This plate carries the cylinder of a workshop press and passes its 490 kN up into the head, wherever the cylinder has been rolled. 600 a year.

Datum: the cylinder's axis and the head's underside, with the plate pressed home. Unloaded, it hangs 2 mm lower.
- **Head:** bears on two strips, 87 to 114 mm in front of and behind the axis. Between them there is free height up to 33 mm, but only 27 in the last 4 mm before each strip, where the carriage's roller flanges run.
- **Barrel:** male thread M125 x 2, from 30 mm below to 30 above. It must not unscrew.
- **Hangers:** four shoulder screws from above, thread M8 x 13, at 80 mm to the sides and 62 front and rear.
- **Drain:** a 6 mm tube in an 8.5 mm sleeve passes upright, 30 mm left and 65 behind.
- **Front:** a steel pointer bracket sits on the front face, which must lie 126 mm ahead of the axis. A steel pull handle goes underneath.

Full force is occasional. The shop is oily.

The force enters round a 125 mm hole and leaves at two strips beyond it, so the plate bends most beside the hole.

- **Thickness:** 60 mm between the strips, 30 at the seats. Beside the hole stand 75 mm of the 200 mm width: 245 kN x (100.5 - 39.8) mm / 45,000 mm³ = 330 MPa. At 30 mm throughout it would be 1,320. The middle rises 30 mm into the head, 3 mm under the limit.
- **Fillets:** R10 where the thickness changes, ending 1 mm before the strips. I expect local peaks of about 520 MPa there and at the rim of the bore, to be proved by test, so the plate is tempered 42CrMo4.
- **Making:** flame-cut, bored and threaded, then the seats and the front face are milled, as a flame-cut face can stray by a millimetre or more. It is preheated before bracket and handle are welded on, as this steel hardens beside a weld.
- **Barrel lock:** an M8 screw from the left side. A 9 mm hole leads to it, so only the last 17 mm are threaded.
- **Hangers:** M8, 19 mm deep, with the tapping drill run right through.

The model, in build123d:

```python
"""Carriage plate. Heights are from its underside: the head's underside, the brief's datum, is at 30. Under load its two milled seats bear under the head; its fillets and the rim of its bore are then expected to peak at about 520 MPa."""

from math import cos, radians, sin
from build123d import *

FACE_Y = 114
HEAD_T = 12
HEAD_IN = FACE_Y - HEAD_T
BAR_T = 15
RAIL_Y = HEAD_IN - BAR_T
SKIN_T = 1
SKIN_Y = FACE_Y + SKIN_T
SCALE_T = 3
SCALE_GAP = 8
SCALE_Y = SKIN_Y + SCALE_GAP
PLATE_W = 200
PLATE_T = 30
PLATE_Y = SCALE_Y + SCALE_T
BOSS_T, BOSS_Y, BOSS_FILLET, BARREL_SCREW_L = 60, RAIL_Y - 11, 10, 16  # the plate's thicker middle between the rails
AXLE_X = 80
HANGER_Y = 62
MOUNT_THREAD = 125
RELIEF_W = 4
DRAIN_ANGLE = 115
DRAIN_FLAT = 60
DRAIN_REACH = 12
DRAIN_HOLE = 8.5
SIDES = (-1, 1)
LEFT = (-1, 0, 0)
RIGHT = (1, 0, 0)
DOWN = (0, 0, -1)
UP = (0, 0, 1)
ORIGIN = (0, 0, 0)


def outline(corners, plane=Plane.XY):
    """A closed outline through corners (x, y) or (x, y, radius)."""
    if sum(a[0] * b[1] - b[0] * a[1] for a, b in zip(corners, corners[1:] + corners[:1])) < 0:
        corners = corners[::-1]
    with BuildSketch(plane) as sketch:
        Polygon(*[c[:2] for c in corners], align=None)
        for x, y, radius in [c for c in corners if len(c) == 3]:
            fillet(sketch.vertices().sort_by_distance((x, y, 0))[0], radius)
    return sketch.sketch


def disc(d, plane):
    with BuildSketch(plane) as sketch:
        Circle(d / 2)
    return sketch.sketch


def oblong(xs, ys, radius=0, plane=Plane.XY):
    corners = [(xs[0], ys[0]), (xs[1], ys[0]), (xs[1], ys[1]), (xs[0], ys[1])]
    return outline([(*c, radius) if radius else c for c in corners], plane)


def span(size):
    return -size / 2, size / 2


def block(xs, ys, zs, radius=0, mode=Mode.ADD):
    extrude(oblong(xs, ys, radius, Plane.XY.offset(zs[0])), zs[1] - zs[0], mode=mode)


def bore(d, depth, at=ORIGIN, way=UP):
    extrude(disc(d, Plane(at, z_dir=way)), depth, mode=Mode.SUBTRACT)


def blind_hole(d, depth, at, way):
    """Ends in the drill's point."""
    across = Plane(at, z_dir=way).x_dir
    section = outline([(0, 0), (d / 2, 0), (d / 2, depth), (0, depth + 0.3 * d)], Plane(at, across, across.cross(Vector(way))))
    revolve(section, Axis(at, way), mode=Mode.SUBTRACT)


def holes(d, places):
    """Through holes along z."""
    with Locations(*places):
        Hole(d / 2)


DRAIN_WAY = Vector(cos(radians(DRAIN_ANGLE)), sin(radians(DRAIN_ANGLE)), 0)
DRAIN_AT = DRAIN_WAY * (DRAIN_FLAT + DRAIN_REACH)

with BuildPart() as part:
    block(span(PLATE_W), (-PLATE_Y, PLATE_Y), (0, BOSS_T), 2)
    for side in SIDES:
        seat = [(side * BOSS_Y, PLATE_T, BOSS_FILLET), (side * PLATE_Y, PLATE_T), (side * PLATE_Y, BOSS_T), (side * BOSS_Y, BOSS_T)]
        extrude(outline(seat, Plane.YZ), PLATE_W / 2, both=True, mode=Mode.SUBTRACT)
    Hole(MOUNT_THREAD / 2)
    bore(MOUNT_THREAD + 2, RELIEF_W, (0, 0, BOSS_T), DOWN)
    holes(DRAIN_HOLE, [DRAIN_AT])
    for place in GridLocations(2 * AXLE_X, 2 * HANGER_Y, 2, 2):
        bore(8, 19, place.position + (0, 0, BOSS_T), DOWN)
        bore(6.8, BOSS_T, place.position)
    bore(8, PLATE_W / 2, (0, 0, BOSS_T / 2), LEFT)  # locks the barrel
    blind_hole(9, (PLATE_W - MOUNT_THREAD) / 2 - BARREL_SCREW_L - 1, (-PLATE_W / 2, 0, BOSS_T / 2), RIGHT)

result = part.part
```
